An electronics box on a robot arm needs its lid sealed to IP65 against splash at 10 to 55 °C.
- Box: rim 152 × 130 mm with 8 mm corners; the rim is 5 mm wide, and wider at the corners, where the screws go in.
- Lid: flat steel sheet, 3 mm thick, of the same outline.
- Four M5 screws, at ±67 and ±56 mm from the box's centre, are the only fixings. They are run down until the lid stands 1.4 mm off the rim, and thread lock holds them there.
- The lid must not bow between the screws, and the seal must press along the whole rim.
- The box is opened for service. 800 a year.

The screws are up to 134 mm apart and the lid is thin. Solid rubber would push back hard enough to bow it, and the middle of the long sides would lose pressure. Soft closed-cell EPDM sponge needs little force and lets no water through its cells. At 2 mm thick in a 1.4 mm gap it is squeezed by 30 %.

It is cut from sheet on a steel-rule die, which is cheap enough for 800 a year and cuts outline, window and holes in one stroke.

The outline follows the rim, and the strip is 5 mm wide along the sides. The screws stand inside the line of the rim, so a window with sharp corners would leave no sponge between them and the inside of the box. Its corners have a radius of 29 mm instead, which leaves about 3.6 mm of sponge between each 5.5 mm hole and the window.

The model, in CadQuery:

```python
"""Lid gasket."""

import cadquery as cq

CLEAR = {4: 4.5, 5: 5.5, 6: 6.6, 8: 9, 10: 11, 12: 13.5, 16: 17.5, 20: 22}


def both_sides(spots):
    return [(x, side * y) for x, y in spots for side in (1, -1)]


BOX_SIZE = (152, 130)
BOX_CORNER = 8
BOX_WALL = 5
GASKET_WINDOW = (BOX_SIZE[0] - 2 * BOX_WALL, BOX_SIZE[1] - 2 * BOX_WALL)
GASKET_CORNER = 29
GASKET_T = 2
LID_SPOTS = both_sides([(-67, 56), (67, 56)])

window = (
    cq.Workplane("XY")
    .rect(*GASKET_WINDOW)
    .extrude(GASKET_T)
    .edges("|Z")
    .fillet(GASKET_CORNER)
)

gasket = (
    cq.Workplane("XY")
    .rect(*BOX_SIZE)
    .extrude(GASKET_T)
    .edges("|Z")
    .fillet(BOX_CORNER)
    .cut(window)
    .faces(">Z")
    .workplane(origin=(0, 0, GASKET_T))
    .pushPoints(LID_SPOTS)
    .hole(CLEAR[5])
)

result = gasket
```
